- Two of these carry the dial of a pressure gauge in front of its gear movement.
- Datum: the front face of the movement's front plate, which is brass, 1.5 mm thick, with a 3.6 mm hole for each post.
- The dial's back must stand 3.3 mm in front of that face.
- An M2 countersunk screw comes through the dial and reaches 3.4 mm behind the dial's back.
- Behind the plate, 4 mm are free before moving gears.
- The post must not turn when the screw is tightened.
- A 16 g dial in 15 g shocks puts about 2.4 N on the pair.
- Glycerin, -20 to 60 °C.
- 120,000 a year.

With 120,000 a year and a simple stepped shape, heading from wire wastes less than turning. I use C260 because the tenon has to spread without cracking, which leaded bar brass does badly.

The body is 5 mm across and 3.3 mm high, which sets the dial's distance directly. Its shoulder seats 0.7 mm wide on the plate. The 3.6 mm tenon fills the hole and is staked to 4.5 mm behind it, 0.6 mm thick, well short of the gears. Staking grips the post against the screw's torque.

The M2 thread runs right through, so the screw can't bottom, and it gets 3.4 mm of engagement, 1.7 diameters. The wall left round the thread in the tenon is 0.8 mm.

The part in CadQuery (millimetres):

```python
"""Dial post."""

import cadquery as cq

SEAT_Z = 23
PLATE_T = 1.5
PLATE_GAP = 8
POST_D = 5
POST_TENON = 3.6
EDGE = 0.2
STAKE_H = 0.6
DIAL_Z = 37.3
GAP_Z = SEAT_Z + PLATE_T
FRONT_Z = GAP_Z + PLATE_GAP


def stepped(*steps, start=0):
    """A round body along z, from (diameter, length) steps."""
    body = cq.Workplane("XY")
    for d, length in steps:
        body = body.union(
            cq.Workplane("XY", origin=(0, 0, start)).circle(d / 2).extrude(length)
        )
        start += length
    return body


def tenon(hole, grip, staked, bore=0):
    """Steps of a tenon, from its end to its shoulder: staked over a sheet, or still straight."""
    steps, loose = [(hole + 0.9, STAKE_H), (hole, grip)], hole - 0.1
    metal = sum((d**2 - bore**2) * length for d, length in steps)
    return steps if staked else [(loose, metal / (loose**2 - bore**2))]


def on_tenon(tail, *steps):
    """A round body that stands on z = 0, with its tenon below."""
    return stepped(*tail, *steps, start=-sum(length for _, length in tail))


staked = True

result = (
    on_tenon(tenon(POST_TENON, PLATE_T, staked, bore=2), (POST_D, DIAL_Z - FRONT_Z - PLATE_T))
    .faces("<Z or >Z")
    .edges()
    .fillet(EDGE)
    .faces(">Z")
    .workplane()
    .hole(2)
)
```
